Four equal intermediate gears carry motion between metal gears in a food machine's gearbox. At 300 machines a year that is 1,200 gears.

- Each runs free on a fixed, hardened shoulder screw, 7.98 across. The screw leaves 12 mm between its head, 13 across, and the mounting face.
- Mates: module 1, 20° pressure angle. The centre distance is 25.5 to a 17-tooth gear, 42.5 to a 51-tooth gear and 34 to its own kind.
- The widest mate has teeth from 1 to 11 mm off the mounting face; the narrowest has 8 mm of face.
- Tooth force up to 61 N, limited by a slipping clutch, at 5 rpm.
- Food-grade grease; quiet running beside a serving counter.

The centre distances leave 34 teeth: (34 + 17) / 2 = 25.5. Acetal runs quietly against metal and needs no separate bush. Where two of these gears mesh, acetal runs on acetal, which squeaks and wears when dry, so those teeth must be greased too. At the narrowest mate the root stress is 61 N / (8 × 1 × 0.37) = 21 MPa, which acetal bears at this slow, clutch-limited duty.

The blank is turned, then hobbed. The teeth are 10 wide and match the widest mate. On each side a boss, 14 across and 0.9 high, brings the length to 11.8. So only the bosses rub on face and screw head, with 0.2 of end play, and the gear fits either way round.

The bore is 8.1, which leaves 0.12 on the screw for grease and for the plastic's growth. An idler's two tooth forces can add up to 122 N; over 8 x 11.8 that is 1.3 MPa, low for greased acetal.

The model, in build123d:

```python
"""Idler gear. Its origin is the middle of one boss's end, 0.1 off the mounting face when the end play is shared equally."""

import math
from build123d import *

BACK_PLATE_Y = 79
BACK_PLATE_T = 8
SHEET = 1.2
BULKHEAD_Y = BACK_PLATE_Y + BACK_PLATE_T
CARRIER_Y, CARRIER_T = BULKHEAD_Y + SHEET, 12
GAP_Y, GAP = CARRIER_Y + CARRIER_T, 24
REAR_Y, REAR_T = GAP_Y + GAP, 8
BAY_Y = REAR_Y + REAR_T
PINION, FORM_GEAR, IDLER, LOWER_GEAR, UPPER_GEAR, LOWER_CLUTCH, UPPER_CLUTCH = 17, 51, 34, 68, 52, 34, 24
BACKLASH, FACE, PINION_FACE = 0.12, 8, 10
DISH_D, DISH_DEPTH = 40, 4  # lightens the forming gears
HUB_D, HUB_L, SMALL_HUB_D, PIN_D = 20, 8, 14, 3
SHAFT_D = 8
COLLAR_SHAFT_D = 10
SEAT_RAMP = 0.4
BEARING_PROUD = 0.5
AXLE_L = 12
AXLE_PLAY = 0.1
AXLE_BORE = 8.1


def toward(centre, distance, angle):
    """The point at that distance and angle from centre."""
    return centre[0] + distance * math.cos(math.radians(angle)), centre[1] + distance * math.sin(math.radians(angle))


SHOULDER_Y = GAP_Y + BEARING_PROUD
TRAIN_Y = SHOULDER_Y + 1.5  # front face of the forming gears
PINION_L = BEARING_PROUD + PINION_FACE + HUB_L
HUB_END_Y = SHOULDER_Y + PINION_L
TRAIN_PIN_Y = HUB_END_Y - HUB_L / 2
PLATE_T = 2
LINING_T = 1
CLUTCH_D = 18
RECESS_D, RECESS, CLUTCH_BOSS_D = CLUTCH_D + 0.4, 1.5, 22  # each lining lies in a recess of its gear, which the plate closes
UPPER_Y = BAY_Y + 3.5
LOWER_Y = UPPER_Y + FACE + HUB_L
LOWER_CLUTCH_Y = UPPER_Y + FACE + 2 * (LINING_T - RECESS) + PLATE_T
TABLE_PINION_FACE, TABLE_PINION_L, DETENT_BORE = 9, 12, 8.05


def rounded(corners):
    """A polygon of (x, y) or (x, y, radius) corners."""
    with BuildSketch() as outline:
        with BuildLine():
            Polyline([c[:2] for c in corners], close=True)
        make_face()
        for x, y, radius in (c for c in corners if len(c) == 3):
            fillet(outline.vertices().sort_by_distance((x, y, 0))[0], radius)
    face = outline.sketch.face()
    return Sketch([face if face.normal_at().Z > 0 else -face])


def section(profile):
    """The half section of a turned piece from its (radius, z) corners."""
    return Plane.XZ * rounded(profile)


def stepped(*steps, start=0, bore=0, edge=0.4):
    """The (radius, z) corners of a turned piece from its (diameter, end z) steps, with both ends and the bore chamfered and a ramp up to each seat."""
    corners, z = [], start
    for k, (d, end) in enumerate(steps):
        lead_in = lambda other: SEAT_RAMP * any(0 < size - d < 0.3 for size, _ in other)
        corners, z = corners + [(d / 2, z + lead_in(steps[:k][-1:])), (d / 2, end - lead_in(steps[k + 1:k + 2]))], end
    (r0, z0), (r1, z1) = corners[0], corners[-1]
    outside = [(r0 - edge, z0), (r0, z0 + edge), *corners[1:-1], (r1, z1 - edge), (r1 - edge, z1)]
    r = bore / 2
    return [(r + edge, z0), *outside, (r + edge, z1), (r, z1 - edge), (r, z0 + edge)] if bore else [(0, z0), *outside, (0, z1)]


def turned(profile, cross_holes=()):
    """A turned piece with (diameter, z) holes across it along y."""
    with BuildPart() as piece:
        revolve(section(profile), Axis.Z)
        for d, z in cross_holes:
            with Locations((0, 0, z)):
                Cylinder(d / 2, 2 * HUB_D, rotation=(90, 0, 0), mode=Mode.SUBTRACT)
    return piece.part


def flank(teeth, radius):
    """Half the angle that a 20 degree involute tooth of module 1 takes up at that radius."""
    involute = lambda a: math.tan(a) - a
    base = teeth / 2 * math.cos(math.radians(20))
    return math.degrees((math.pi / 2 - BACKLASH) / teeth + involute(math.radians(20)) - involute(math.acos(min(base / radius, 1))))


def gear_outline(teeth):
    """Module 1, with a tooth on +x."""
    root, tip = teeth / 2 - 1.25, teeth / 2 + 1
    foot = max(root, teeth / 2 * math.cos(math.radians(20)))
    radii = (foot, (foot + tip) / 2, tip)
    with BuildSketch() as outline:
        with BuildLine():
            for k in range(teeth):
                at = lambda r, side, k=k: toward((0, 0), r, k * 360 / teeth + side * flank(teeth, r))
                for side in (-1, 1):
                    ThreePointArc(*(at(r, side) for r in radii))
                    if foot > root:
                        Line(at(root, side), at(foot, side))
                RadiusArc(at(tip, -1), at(tip, 1), -tip)
                RadiusArc(at(root, 1), at(root, -1, k + 1), -root)
        make_face()
    return outline.sketch


IDLER_L = AXLE_L - 2 * AXLE_PLAY
IDLER_BOSS = (IDLER_L - PINION_FACE) / 2
CLUTCH_BOSS = LOWER_Y - LOWER_CLUTCH_Y
GEARS = {"Pinion": (PINION, SHAFT_D, [(11, BEARING_PROUD), (None, BEARING_PROUD + PINION_FACE), (SMALL_HUB_D, PINION_L)], TRAIN_PIN_Y - SHOULDER_Y),
         "Table pinion": (PINION, DETENT_BORE, [(None, TABLE_PINION_FACE), (SMALL_HUB_D, TABLE_PINION_L)], None),
         "Forming gear": (FORM_GEAR, COLLAR_SHAFT_D, [(None, FACE), (HUB_D, HUB_END_Y - TRAIN_Y)], TRAIN_PIN_Y - TRAIN_Y),
         "Idler gear": (IDLER, AXLE_BORE, [(SMALL_HUB_D, IDLER_BOSS), (None, IDLER_L - IDLER_BOSS), (SMALL_HUB_D, IDLER_L)], None),
         "Upper idler gear": (UPPER_CLUTCH, AXLE_BORE, [(SMALL_HUB_D, IDLER_BOSS), (None, IDLER_L - IDLER_BOSS), (SMALL_HUB_D, IDLER_L)], None),
         "Upper feed gear": (UPPER_GEAR, SHAFT_D, [(None, FACE), (HUB_D, FACE + HUB_L)], FACE + HUB_L / 2),
         "Lower feed gear": (LOWER_GEAR, SHAFT_D, [(None, FACE), (HUB_D, FACE + HUB_L)], FACE + HUB_L / 2),
         "Upper clutch gear": (UPPER_CLUTCH, AXLE_BORE, [(None, FACE)], None),
         "Lower clutch gear": (LOWER_CLUTCH, AXLE_BORE, [(None, FACE), (CLUTCH_BOSS_D, FACE + CLUTCH_BOSS)], None)}
HOLLOWS = {"Forming gear": [(DISH_D, DISH_DEPTH), None], "Upper clutch gear": [(RECESS_D, RECESS)] * 2, "Lower clutch gear": [(RECESS_D, RECESS)] * 2}


def gear_blank(name):
    teeth, bore, steps, _ = GEARS[name]
    corners = stepped(*[(d or teeth + 2, end) for d, end in steps], bore=bore, edge=0.3)
    if name == "Pinion":  # its low boss bears on the inner ring, and has no chamfer
        return [corners[0], (corners[2][0], 0), *corners[3:]]
    (low, high), r, end = HOLLOWS.get(name, (None, None)), bore / 2, steps[-1][1]
    if high:
        corners[-3:-1] = [(high[0] / 2, end), (high[0] / 2, end - high[1]), (r + 0.3, end - high[1]), (r, end - high[1] - 0.3)]
    if low:
        corners = [(low[0] / 2, 0), *corners[1:-1], (r, low[1] + 0.3), (r + 0.3, low[1]), (low[0] / 2, low[1])]
    return corners


name = "Idler gear"

teeth, _, steps, pin = GEARS[name]
with BuildPart() as gear:
    add(turned(gear_blank(name), [(PIN_D, pin)] if pin else []))
    extrude(Pos(0, 0, -1) * gear_outline(teeth), amount=steps[-1][1] + 2, dir=(0, 0, 1), mode=Mode.INTERSECT)

result = gear.part
```
